Our flying wing has no tail, so its tips must turn up to keep it straight. Design the right one; 20 a year, no mould money, and light because it sits at the end of the wing.

It is bonded to the wing panel's end, 1,060 mm from the centre line, where the chord is 200 mm. Measured back from the leading edge there:
- 50 mm: a 16 mm carbon spar tube, ending 22 mm beyond the joint;
- 138 mm: a 3 mm dowel, 6 mm into each side;
- 156 mm: the elevon's 2 mm hinge rod, reaching about 52 mm beyond the joint. It must draw straight out past the tip for service, yet stay put in flight.

A separate cap, 10 mm thick, 110 mm long at its base and 41 mm high, closes the top. It holds a light and an aerial, whose thin leads come along the wing. With the cap on, stay within 1,200 mm of the centre line. Side load is about 4 N in cruise.

With only 4 N to carry, weight and shape decide. PA12 powder printing gives a hollow, doubly curved tip with a 1 mm skin and no tooling.

The wing runs on flat for 62 mm, turns up on a 55 mm radius and ends in a 58 mm straight fin, leaning 12° outward. That raises the cap's seat by 100 mm, and the chord shrinks to 108 mm to suit the cap.

The spar enters a 16.3 mm bore in a thick block, and the dowel a 3.3 mm hole that fixes the angle. The hinge rod has a straight 2.8 mm way that comes out under the upturn. There an M3 insert takes a set screw, which stops the rod and comes out when it must be drawn.

On top a tongue, 22 x 9 x 4.6, locates the cap and takes its screw. A 5 mm hole beside it passes the leads from the hollow inside.

CAD program (CadQuery, mm):

```python
"""Right winglet, in the aircraft's axes: x forward, y to the left, z up.

The origin is on the centre line, 185 mm ahead of the leading edge at the joint and 12 mm below it.
"""

import math
import cadquery as cq

WALL = 1
RIB = 1.2
END_RIB = 1.5
PLY = 3
EDGE = 0.7  # half the thickness of the trailing edge
STATIONS = (0.05, 0.2, 0.4, 0.6, 0.75, 0.9)  # fractions of the chord at which a section's heights are given
FOIL = (4.2, 7.0, 7.1, 5.2, 3.3, 1.3, 2.7, 4.1, 4.3, 3.8, 2.9, 1.4)  # reflexed section, % of chord above and below
BODY_Y = 260
BOOM_Y = 360
ROOT_Y = 395
OUTER_Y = 1060
TIP_Y = 1122
BOOM_CHORD = (197, -210, -3, -3)  # x of the leading and trailing edge, then their z
TIP_CHORD = (-219, -401, 13, 18)
ROOT_SWELL = (0, 0, 0.6, 2, 2.5, 1.5)  # the upper skin fills out from the wing's root to the body
BLEND_R, CANT, FIN = 55, 12, 58  # radius of the upturn, lean from upright, straight run above it
WINGLET = [(-219, -401, 1), (-228, -406, 1), (-241, -413, 1), (-258, -421, 0.95), (-279, -430, 0.9),
           (-303, -440, 0.85), (-329, -451, 0.8), (-355, -463, 0.75)]  # leading edge, trailing edge, share of FOIL
BLEND_ROWS, FIN_ROWS = 4, 3
CAP_T = 10
CAP_FACE = -3.8
CAP_SCREW = (-409, 5)
CAP_TONGUE = (22, 9, 4.6)
CAP_WIRE_X = -390
WING_SPAR_D, WING_SPAR_U, WING_SPAR_Y = 16, 0.25, (403, 1082)
DOWEL_D = 3
DOWEL_U = 0.69
BOND = 0.3  # play across what is bonded in a printed or laser-cut piece
SLIDE = 0.4  # play across what slides in a printed piece
ELEVON_Y = 630
HINGE_U = 0.78
HINGE_D = 2
HINGE_L = 505
SET_SCREW_L = 4
FAR = 600  # beyond any section


def mix(a, b, t):
    return tuple(p + (q - p) * t for p, q in zip(a, b))


def foil(y, lead, trail, z_lead, z_trail, share=1):
    return (y, lead, trail, z_lead, z_trail, EDGE, *(h * share * (lead - trail) / 100 for h in FOIL))


def wing_row(y):
    row = foil(y, *mix(BOOM_CHORD, TIP_CHORD, (y - BOOM_Y) / (TIP_Y - BOOM_Y)))
    inboard = max(ROOT_Y - y, 0) / (ROOT_Y - BODY_Y)
    return (*row[:6], *(h + inboard * swell for h, swell in zip(row[6:12], ROOT_SWELL)), *row[12:])


def on_row(row, a):
    """A point of a section: a runs from -1 (trailing edge, below) through 0 (leading edge) to 1 (above)."""
    y, lead, trail, z_lead, z_trail, edge = row[:6]
    u = a * a
    fullness = sum((h - s * edge) / (math.sqrt(s) * (1 - s)) * math.prod((u - o) / (s - o) for o in STATIONS if o != s)
                   for s, h in zip(STATIONS, row[6:12] if a >= 0 else row[12:]))
    return cq.Vector(lead + (trail - lead) * u, y,
                     z_lead + (z_trail - z_lead) * u + a * ((1 - u) * fullness + abs(a) * edge))


def on_wing(y, a):
    return on_row(wing_row(y), a)


def fin_plane(s):
    """The winglet's chord plane at row s: y runs up the winglet, z toward the fuselage."""
    turn = math.radians(90 - CANT) * min(s / BLEND_ROWS, 1)
    run = FIN * max(s - BLEND_ROWS, 0) / FIN_ROWS
    y = TIP_Y + BLEND_R * math.sin(turn) + run * math.cos(turn)
    z = sum(TIP_CHORD[2:]) / 2 + BLEND_R * (1 - math.cos(turn)) + run * math.sin(turn)
    return cq.Plane(cq.Vector(0, y, z), cq.Vector(1, 0, 0), cq.Vector(0, -math.sin(turn), math.cos(turn)))


def on_winglet(s, a):
    k = min(int(s), len(WINGLET) - 2)
    lead, trail, share = mix(WINGLET[k], WINGLET[k + 1], s - k)
    washout = (TIP_CHORD[3] - TIP_CHORD[2]) / 2 * max(1 - s / BLEND_ROWS, 0)
    return fin_plane(s).toWorldCoords(on_row(foil(0, lead, trail, -washout, washout, share), a))


def profile(surface, s, depth, nose=0):
    """A section of a surface, set in by depth; it stops short of the thin trailing edge."""
    chord = surface(s, 0) - surface(s, 1)
    across = (surface(s, 0.5) - surface(s, -0.5)).cross(chord).normalized()
    last, steps = math.sqrt(1 - 10 * depth / chord.Length), list(range(33))

    def inset(a):
        normal = (surface(s + 1e-3, a) - surface(s, a)).cross(surface(s, a + 1e-4) - surface(s, a - 1e-4)).normalized()
        flat = normal - across * normal.dot(across)
        return surface(s, a) - flat * (depth / flat.dot(flat))

    upper, lower = ([inset(side * (nose + (last - nose) * k / steps[-1])) for k in steps] for side in (1, -1))
    edges = [cq.Edge.makeSpline(upper, parameters=steps), cq.Edge.makeLine(upper[-1], lower[-1]),
             cq.Edge.makeSpline(lower[::-1], parameters=steps)]
    return cq.Wire.assembleEdges(edges + ([cq.Edge.makeLine(lower[0], upper[0])] if nose else []))


def loft(profiles, ruled=False):
    return cq.Workplane(obj=cq.Solid.makeLoft(profiles, ruled))


def wing_skin(y0, y1, depth=0):
    return loft([profile(on_wing, y, depth) for y in (y0, y1)], ruled=True)


def camber(y, u):
    """The point midway between the wing's skins, at fraction u of the chord."""
    return (on_wing(y, math.sqrt(u)) + on_wing(y, -math.sqrt(u))) / 2


def spanwise(u, y):
    """A plane on the straight line at fraction u of the chord, z along it toward the tip."""
    start, way = camber(ROOT_Y, u), camber(TIP_Y, u) - camber(ROOT_Y, u)
    return cq.Plane(start + way * ((y - ROOT_Y) / way.y), way.cross(cq.Vector(0, 0, 1)), way)


def dowel_plane(y):
    spar = spanwise(WING_SPAR_U, y)
    return cq.Plane(camber(y, DOWEL_U), spar.xDir, spar.zDir)


def bar(plane, width, height, start, end):
    return cq.Workplane(plane).workplane(offset=start).rect(width, height).extrude(end - start)


def rod(plane, d, start, end):
    return cq.Workplane(plane).workplane(offset=start).circle(d / 2).extrude(end - start)


HINGE_MOUTH = cq.Workplane(spanwise(HINGE_U, ELEVON_Y)).workplane(offset=SLIDE + HINGE_L + SET_SCREW_L).plane
CAP_SIDE = cq.Workplane(fin_plane(len(WINGLET) - 1)).workplane(offset=CAP_FACE).plane
RIB_HOLES = [(0.05, 0.17), (0.33, 0.47), (0.5, 0.63)]  # from and to, along the chord


def rib_holes(y, spans=RIB_HOLES):
    """Lightening holes in the rib at y, which also pass the cables and let the powder out"""
    holes = cq.Workplane("XZ", origin=(0, y, 0))
    for start, end in spans:
        middle = camber(y, (start + end) / 2)
        height = min((on_wing(y, math.sqrt(u)) - on_wing(y, -math.sqrt(u))).z for u in (start, end))
        length = (camber(y, start) - camber(y, end)).x
        holes = holes.moveTo(middle.x, middle.z).slot2D(round(length), round(min(0.65 * height, length - 2)))
    return holes.extrude(PLY + 2, both=True)


def make_left_winglet():
    top = len(WINGLET) - 1
    spar = spanwise(WING_SPAR_U, WING_SPAR_Y[1])
    wire_way = cq.Plane(CAP_SIDE.toWorldCoords((CAP_WIRE_X, 0, CAP_T / 2)), CAP_SIDE.xDir, CAP_SIDE.yDir)
    guide = bar(HINGE_MOUTH, 8, 16, -70, 50)
    guide = guide.cut(bar(HINGE_MOUTH, 2 * FAR, 5, -40, -30))  # lets the powder out from behind it
    room = (
        wing_skin(OUTER_Y + END_RIB, TIP_Y - RIB, WALL)
        .cut(guide)
        .cut(bar(spar, WING_SPAR_D + 4, 2 * FAR, -40, 2))
        .cut(rod(dowel_plane(OUTER_Y), 2 * DOWEL_D, -7, 7))
    )
    fin_room = loft([profile(on_winglet, min(s, top - 0.12), WALL, nose=0.25) for s in range(top + 1)]).cut(guide)
    winglet = (
        wing_skin(OUTER_Y, TIP_Y)
        .union(loft([profile(on_winglet, s, 0) for s in range(top + 1)]))
        .cut(room)
        .cut(fin_room)
    )
    for d, start in ((HINGE_D + 2 * SLIDE, -70), (4, -SET_SCREW_L - 1), (4.4, 0)):  # way of the hinge rod and its insert
        winglet = winglet.cut(rod(HINGE_MOUTH, d, start, 60))
    tongue = (
        cq.Workplane(CAP_SIDE)
        .workplane(offset=(CAP_T - CAP_TONGUE[2]) / 2)
        .center(CAP_SCREW[0], (CAP_TONGUE[1] - 1) / 2)
        .rect(CAP_TONGUE[0], CAP_TONGUE[1] + 1)
        .extrude(CAP_TONGUE[2])
    )
    screw = cq.Workplane(CAP_SIDE).center(*CAP_SCREW).circle(1.7 / 2).extrude(CAP_T)
    return (
        winglet
        .cut(rib_holes(OUTER_Y))
        .cut(rib_holes(TIP_Y - PLY))
        .cut(rod(spar, WING_SPAR_D + BOND, -40, 3))
        .cut(rod(dowel_plane(OUTER_Y), DOWEL_D + BOND, -8, 8))
        .union(tongue)
        .cut(screw)
        .cut(rod(wire_way, 5, -4, 1))
    )


left = make_left_winglet()

result = left.mirror("XZ")
```
